- Closes and smooths the back of a vacuum nozzle's head, either side of its neck. Indoor use, knocks against furniture.
- Datum: centreline, head's front edge, floor plane. The head's flat rear face is at y 110.5, from 3.5 mm up to 29.5 beside the neck and 27.5 at the tips (x ±119).
- On that face stand two T-ribs at x ±24.4, from 3.5 to 13 up: stem 2.4 wide and 2.3 deep, head 5.6 wide and 2 deep.
- A hook at each tip reaches in to x ±116.8, its inner face at y 113.3, 4 mm tall from the rim.
- The rim has notches at x ±56, 17 wide, 0.9 deep and 2 high.
- The neck moves within x ±38.2, no lower than 26 up at this face; from y 120 it hangs lower. It is fitted after this piece. A wheel turns behind y 144.
- 300,000 a year.

Two wings are needed, one each side of the neck, and they should go on as one piece. A bar 2 mm thick joins them under the neck. Its top is 23 mm up, which leaves 3 mm below the neck's lowest position.

The piece is moulded in polypropylene, which bends at the snaps without cracking. The wings are hollow with 2 mm walls and open toward the head, so one core pulls straight out. Outside, they curve from about y 132 beside the neck to 118 at the tips, with edges rounded to 5 mm.

The cover slides down over the T-ribs with 0.15 mm of play a side. Notches at the tips slip behind the hooks, so the thin ends can't spring away. At the end of the slide two barbs, 16 mm wide and 0.8 mm deep, snap into the rim's notches, and no screws are needed.

CAD program (CadQuery, mm):

```python
"""Rear cover, drawn upside down: z = 0 is the floor plane, and heights above it are negative."""

import math

import cadquery as cq

wall = 2.0
depth = 110.5
rim_z = -3.5
cover_x = 119
cover_y = depth + 0.1
slot_x = 38.2
tee_x, tee_z, tee_stem, tee_head = 24.4, -13, 2.4, 5.6
lap_w, lap_l, lap_h = 2.2, 2.6, 4
barb_x, barb_w, barb = 56, 16, 0.8
ALONG_Y = cq.Plane((0, cover_y, 0), (1, 0, 0), (0, 1, 0))


def pair(shape):
    return shape.union(shape.mirror("YZ"))


def wing(inset):
    """One wing of the rear cover, or what lies inset within it."""
    section = cq.Workplane(ALONG_Y).polyline(
        [(slot_x + 0.2, -rim_z), (cover_x, -rim_z), (cover_x, 27.5), (slot_x + 0.2, 29.5)]
    ).close()
    if inset:
        section = section.offset2D(-inset, "intersection")
    blank = section.extrude(140 - cover_y, taper=1)
    crown = (
        cq.Workplane("XY")
        .moveTo(36, 132.3 - inset)
        .threePointArc((78, 127.3 - inset), (122, 117 - inset))
        .lineTo(122, 100)
        .lineTo(36, 100)
        .close()
        .extrude(-40)
    )
    return (
        blank.intersect(crown)
        .edges()
        .filter(lambda e: e.Length() > 60 and e.Center().y > depth + 2)
        .fillet(5 - inset)
    )


def lap_notches():
    """The notches at the outer ends, widening by 3 degrees a side rearward, away from the head."""
    length = 12 - lap_l
    grow = length * math.tan(math.radians(3))
    x0, x1 = cover_x - lap_w - 0.25, cover_x + 1
    z0, z1 = rim_z - lap_h - 0.05, rim_z + 1
    notch = (
        cq.Workplane("XZ", origin=(0, cover_y + 12, 0))
        .center((x0 + x1) / 2, (z0 + z1) / 2)
        .rect(x1 - x0 + 2 * grow, z1 - z0 + 2 * grow)
        .extrude(length, taper=3)
    )
    return pair(notch)


cover = pair(wing(0))
cover = cover.union(
    cq.Workplane("XY", origin=(0, cover_y, -23))
    .box(2 * (slot_x + 1), wall, rim_z - 1 + 23, centered=(True, False, False))
)
cover = cover.union(
    cq.Workplane(ALONG_Y)
    .center(0, wall / 2 - rim_z)
    .rect(2 * (slot_x + 1), wall)
    .extrude(4.3, taper=1)
)
cover = cover.cut(pair(wing(wall)))
for half, start in ((tee_stem / 2, 0), (tee_head / 2, wall)):
    slot = cq.Workplane("XY", origin=(tee_x, cover_y + start, tee_z)).box(
        2 * (half + 0.15), 5 - start, rim_z - tee_z, centered=(True, False, False)
    )
    cover = cover.cut(pair(slot))
cover = cover.cut(lap_notches())
catch = (
    cq.Workplane("YZ", origin=(barb_x, 0, 0))
    .polyline([
        (cover_y, rim_z),
        (cover_y - barb, rim_z - 1.5),
        (cover_y - barb, rim_z - wall),
        (cover_y, rim_z - wall),
    ])
    .close()
    .extrude(barb_w / 2, both=True)
)
cover = cover.union(pair(catch))

result = cover
```
